In a filament extruder this gear takes the motor's torque to the feed roller's shaft, and its rim is also turned by thumb through the roof. Distances count forward from the motor's face: a 12-tooth pinion (module 0.5, 20 degrees, profile shift +0.3) lies at 13.5 mm centres from 2.4 to 6.6 mm; a bearing boss 11 mm across reaches 4.7 mm, where the bearing's inner ring, 5.9 mm outside, must be met; the feed roller's end face stands at 9.1 mm; and a spring passes the rim at 6.1 mm. The shaft's seat measures 5.032 mm, the torque reaches 0.53 N m both ways, the pair needs about 0.12 mm of backlash, and 100,000 are made a year.

Centres of 13.5 mm against 12 teeth of module 0.5 give 42 teeth, a reduction of 3.5. The profile is shifted in by 0.3 to match the pinion, and each tooth is thinned by 0.06 mm.

The rim runs from 2.5 to 5.5 mm. It stays 0.6 mm behind the spring and carries 530 / 10.5 = 50 N at the teeth. An 11.6 mm dish in the back goes over the bearing's boss, which saves depth. From its floor a short cone comes back to 4.7 mm and touches only the inner ring.

The press fit needs length that a 3 mm rim can't give, so an 8 mm hub runs forward to the roller. The 5.01 mm bore then grips over 4.4 mm with 0.022 mm of interference. A conical web joins hub and rim.

All these levels lie along the axis, which suits pressing from powder. I sinter and harden it, then grind the bore and the hub's face.

CAD program (FreeCAD, mm):

```python
"""Wheel."""

from math import acos, cos, pi, radians, sin, tan

import FreeCAD as App
import Part
from FreeCAD import Vector

MODULE, WHEEL_TEETH = 0.5, 42
WHEEL_BACK = 2.5
WHEEL_FRONT = 5.5
DISH_D, DISH_FLOOR, HUB_D, WEB_D, WEB_RISE = 11.6, 5, 8, 16.4, 1.7
SHIFT, BACKLASH = 0.3, 0.06  # the pinion is shifted out and the wheel in; each is thinned by the backlash
ROLLER_BACK = 9.1
BEARING_W = 2.5
INNER_RING_D = 5.9
RACE_D = 5.01
PLATE = 2.2
ROOT_R = 0.5


def tip_d(module, teeth, shift=0):
    return module * (teeth + 2 + 2 * shift)


def gear(module, teeth, shift=0, backlash=BACKLASH):
    """Involute outline, 20 degree pressure angle, with a tooth on +x."""
    pressure, pitch_r = radians(20), module * teeth / 2
    base, tip = pitch_r * cos(pressure), tip_d(module, teeth, shift) / 2
    root = tip - 2.25 * module
    start = max(base, root)
    thickness = module * (pi / 2 + 2 * shift * tan(pressure)) - backlash

    def polar(r, angle):
        return Vector(r * cos(angle), r * sin(angle), 0)

    def flank(r, side, turn=0):
        roll = acos(min(base / r, 1))
        angle = side * (thickness / 2 / pitch_r + tan(pressure) - pressure - tan(roll) + roll)
        return polar(r, turn + angle)

    middle = (start + tip) / 2
    pitch = 2 * pi / teeth
    outline = []
    for k in range(teeth):
        turn = k * pitch
        if root < start:
            outline.append(Part.LineSegment(flank(root, -1, turn), flank(start, -1, turn)))
        outline += [
            Part.Arc(flank(start, -1, turn), flank(middle, -1, turn), flank(tip, -1, turn)),
            Part.Arc(flank(tip, -1, turn), polar(tip, turn), flank(tip, 1, turn)),
            Part.Arc(flank(tip, 1, turn), flank(middle, 1, turn), flank(start, 1, turn)),
        ]
        if root < start:
            outline.append(Part.LineSegment(flank(start, 1, turn), flank(root, 1, turn)))
        outline.append(
            Part.Arc(flank(root, 1, turn), polar(root, turn + pitch / 2), flank(root, -1, turn + pitch))
        )
    return Part.Wire([curve.toShape() for curve in outline])


stock = 0

wheel = Part.Face(gear(MODULE, WHEEL_TEETH, -SHIFT)).extrude(Vector(0, 0, WHEEL_FRONT - WHEEL_BACK))
wheel.translate(Vector(0, 0, WHEEL_BACK))

web = Part.makeCone(WEB_D / 2, HUB_D / 2, WEB_RISE, Vector(0, 0, WHEEL_FRONT))
hub = Part.makeCylinder(
    HUB_D / 2,
    ROLLER_BACK + stock - WHEEL_FRONT - WEB_RISE,
    Vector(0, 0, WHEEL_FRONT + WEB_RISE),
)

# room for the rear bearing
dish = Part.makeCylinder(DISH_D / 2, DISH_FLOOR)
dish = dish.makeFillet(ROOT_R, [e for e in dish.Edges if e.BoundBox.ZMin > DISH_FLOOR / 2])

# bears on the inner ring
boss = Part.makeCone(
    INNER_RING_D / 2,
    HUB_D / 2,
    DISH_FLOOR - PLATE - BEARING_W,
    Vector(0, 0, PLATE + BEARING_W),
)

bore = Part.makeCylinder(RACE_D / 2 - stock, 2 * ROLLER_BACK)

wheel = wheel.fuse(web).fuse(hub).cut(dish).fuse(boss)
result = wheel.cut(bore).removeSplitter()
Part.show(result)
```
